A drone's removable landing leg plugs into this part on the side of the body. Take x outward from the body's recess wall and z up from its lower rim. The recess is 32 mm wide and 6 mm deep, its wall leans 1° inward on the way up to z = 31, and a ledge 1.5 mm deep lies at z = 2. Two M3 screws come through the wall from inside at z = 6 and 16.5, rising outward at 15° to the wall's normal, which is 16° to the level.

The leg runs down and outward, 25° off vertical, and its flange, 25 mm across, meets this part at x = 18.3, z = -15.9. On the flange stands a key of 14 × 18 mm, its longer side level, 14 mm long with 5 mm corners and 1.5° of draft on each side, and a hand-turned ring with an M27 × 1.5 thread, which reaches 12 mm past the flange, draws it up. A hard landing pushes up with 132 N at x = 124. It lives outdoors; 40,000 a year.

The landing load decides the material: 132 N × 124 mm is 16.4 N·m at the wall. Taken about the foot's top edge, the lower M3 screw carries about 0.6 kN, which suits threads in aluminium. Die casting forms the angled shape in one piece, with a slide for the keyed bore; the outer thread is turned afterwards.

The foot is 31.6 mm wide, fills the recess up to z = 29, its top sloping down to z = 27 at the wall, and stands on its ledge, so it is located before the screws go in. Two pockets lighten the block and leave a 6 mm web between them for both tapped holes.

The keyed bore is 14.2 × 18.2 mm at its mouth, narrows by the key's 1.5° and is 15 mm deep, so the flange seats before the key bottoms. Behind the M27 thread is a 3 mm relief, 24.8 mm across, the weakest section. It keeps at least 3 mm of wall, and 14.7 N·m there gives about 12 MPa.

CAD program (build123d, mm):

```python
"""Leg socket, drawn in the drone's frame: the brief's x = 0, z = 0 lies here at x = 64, z = 255."""

from math import radians, sin, tan
from build123d import *

DRAFT = 1
CAST_WALL = 2
RUN_OUT = 3  # the relief at the end of a turned thread
RIM_Z = 255
CHASSIS_Z = 286
CEILING_Z = CHASSIS_Z - CAST_WALL
HALF_W = 70
RECESS_X = 64
RECESS_HALF = 16
SOCKET_SCREWS, SOCKET_SLANT, SOCKET_LEDGE = (261, 271.5), 15, RIM_Z + 2  # the screws slant so that a straight driver passes under the far rim
SKID_X = 188
SKID_Z = 12.5
SPLAY = 25
SOCKET_MOUTH = 250
COLLAR_TOP = 262
COLLAR_GAP = 0.8
COLLAR_THREAD = 27
ADD, CUT, KEEP, ASIDE = Mode.ADD, Mode.SUBTRACT, Mode.INTERSECT, Mode.PRIVATE
ALONG_X = Plane.YZ  # sketch in (y, z)
SIDE_VIEW = Plane.XZ  # sketch in (x, z), heights toward -y
CENTRE = [(0, 0)]


def rect(x0, x1, y0, y1):
    return [(x0, y0), (x1, y0), (x1, y1), (x0, y1)]


def about(x, y, w, h):
    return rect(x - w / 2, x + w / 2, y - h / 2, y + h / 2)


def slope(degrees):
    return tan(radians(degrees))


def turning(points):
    return 1 if sum(a[0] * b[1] - b[0] * a[1] for a, b in zip(points, [*points[1:], points[0]])) > 0 else -1


def inset(points, by):
    """A polygon with each side moved inward."""
    moved, by = [], by * turning(points)
    for k, p in enumerate(points):
        a, b = (Vector(p) - Vector(points[k - 1])).normalized(), (Vector(points[(k + 1) % len(points)]) - Vector(p)).normalized()
        mitre = (a + b) * (by / (1 + a.dot(b)))
        moved.append((p[0] - mitre.Y, p[1] + mitre.X))
    return moved


def rounded(points, r=0, z=0):
    """The lines and arcs of a polygon with its corners rounded by r (one radius, or one for each corner)."""
    order = turning(points)
    corners, radii = [Vector(*p, z) for p in points][::order], (r if isinstance(r, list) else [r] * len(points))[::order]
    turns = []
    for k, (p, radius) in enumerate(zip(corners, radii)):
        a, b = (corners[k - 1] - p).normalized(), (corners[(k + 1) % len(corners)] - p).normalized()
        half = radians(a.get_angle(b)) / 2
        turns.append([p + a * (radius / tan(half)), p + (a + b).normalized() * (radius / sin(half) - radius), p + b * (radius / tan(half))] if radius else [p])
    edges = []
    for turn, following in zip(turns, [*turns[1:], turns[0]]):
        edges += [Edge.make_three_point_arc(*turn)] if len(turn) > 1 else []
        edges.append(Edge.make_line(turn[-1], following[0]))
    return edges


def outline(points, r=0, z=0):
    return Face(Wire(rounded(points, r, z)))


def feature(solids, mode):
    if mode != ASIDE:
        add(solids, mode=mode)
    return solids


def pad(points, z0, z1, r=0, draft=DRAFT, on=Plane.XY, mode=ADD):
    """Extrudes a rounded polygon from z0 to z1; it narrows on the way by the draft."""
    if not draft:
        return feature(on.location * extrude(outline(points, r, z0), amount=z1 - z0, dir=(0, 0, 1), mode=ASIDE).solid(), mode)
    by = abs(z1 - z0) * slope(draft)
    convex = [turning([points[k - 1], p, points[(k + 1) % len(points)]]) * turning(points) for k, p in enumerate(points)]
    return feature(on.location * ruled([rounded(points, r, z0), rounded(inset(points, by), [max(r - by * c, 0.2) if r else 0 for c in convex], z1)]), mode)


def ruled(sketches):
    """A ruled loft, edge to edge, whose flat sides are true planes."""
    sides = [Shell.make_loft([Wire([a]), Wire([b])], ruled=True).face() for low, high in zip(sketches, sketches[1:]) for a, b in zip(low, high)]
    faces = [Face(f.outer_wire()) if f.geom_type != GeomType.PLANE and f.is_planar else f for f in sides]
    return Solid(Shell([Face(Wire(sketches[0])), *faces, Face(Wire(sketches[-1]))])).fix()


def slab(sketch, z0, z1, r=0, on=Plane.XY, mode=ADD):
    return pad(sketch, z0, z1, r, 0, on, mode)


def spin(profile, spots=CENTRE, r=0, on=Plane.XY, mode=ADD, arc=360):
    """Revolves a (radius, height) profile about each spot."""
    solid = revolve(Plane.XZ * outline(profile, r), Axis.Z, arc, mode=ASIDE).solid()
    return feature([on.location * Pos(x, y) * Rot(0, 0, -arc / 2) * solid for x, y in spots], mode)


LEG = Pos(SKID_X, 0, SKID_Z) * Rot(0, -SPLAY, 0)
SOCKET_WALL = Pos(RECESS_X, 0, RIM_Z) * Rot(0, -DRAFT, 0) * Pos(0, 0, -RIM_Z) * ALONG_X.location


def spot(frame, x=0, y=0, z=0):
    return [round(v, 4) for v in (frame * Pos(x, y, z)).position]


def way(frame, x=0, y=0, z=0):
    return [round(v, 6) for v in ((frame * Pos(x, y, z)).position - frame.position).normalized()]


SOCKET_AXES = [SOCKET_WALL * Pos(0, z) * Rot(-SOCKET_SLANT, 0, 0) for z in SOCKET_SCREWS]  # z runs along each screw, from the socket's foot outward


def tapped(holes, through=7.5):
    """Threads at their major diameter; a blind one is drilled 2 deeper."""
    cutters = []
    for at, along, d, depth in holes:
        core = 0.41 * d
        profile = [(0, -1), (d / 2, -1), (d / 2, depth), (core, depth), (core, depth + 1.4), (0, depth + 2)] if depth else rect(0, d / 2, -1, through)
        cutters += spin(profile, on=Plane(origin=at, z_dir=along), mode=ASIDE)
    add(cutters, mode=CUT)


SOCKET_TAP = 7.5
machined = True

leg, across_leg, wall = Plane(LEG), Plane(LEG * ALONG_X.location), Plane(SOCKET_WALL)
r, shoulder, half = COLLAR_THREAD / 2, COLLAR_TOP + COLLAR_GAP, RECESS_HALF - 0.2
relief = [(r, shoulder - RUN_OUT), (r - 1.1, shoulder - RUN_OUT), (r - 1.1, shoulder)] if machined else [(r, shoulder)]
with BuildPart() as part:
    pad(rect(-half, half, shoulder + 1, 297), 0, 18, on=across_leg)  # the foot that fills the chassis' recess
    slab(rect(-20, 20, RIM_Z - 5, CEILING_Z), -20, HALF_W - RECESS_X, on=wall, mode=KEEP)
    pad(rect(-half, half, shoulder + 1, 295), 0, -18, on=across_leg)
    spin([(0, SOCKET_MOUTH), (12.7, SOCKET_MOUTH), (r, SOCKET_MOUTH + 0.8), *relief, (15.5, shoulder), (15.5, 288), (13, 292), (0, 293)], on=leg)
    slab(rect(-half - 0.1, half + 0.1, 0, 50), -220, -300, 2.6, Plane(SOCKET_WALL * SIDE_VIEW.location), KEEP)
    for side in (1, -1):
        add(pad(rect(side * 3, side * 12, 267.5, 289.5), -14, 14, 2, 0.7, across_leg, ASIDE) & slab(rect(-30, 12.7, -12.7, 12.7), 255, 295, 12.6, leg, ASIDE), mode=CUT)
    add(slab(rect(-20, 20, RIM_Z - 15, SOCKET_LEDGE), -1, 1.8, on=wall, mode=ASIDE) & slab(about(0, 0, 60, 60), shoulder, 300, on=leg, mode=ASIDE), mode=CUT)  # stands on the chassis' ledge
    pad(about(0, 0, 14.2, 18.2), SOCKET_MOUTH - 0.1, SOCKET_MOUTH + 15, 5, 1.5, leg, CUT)
    if machined:
        tapped([(spot(axis), way(axis, z=1), 3, SOCKET_TAP) for axis in SOCKET_AXES])

result = part.part
```
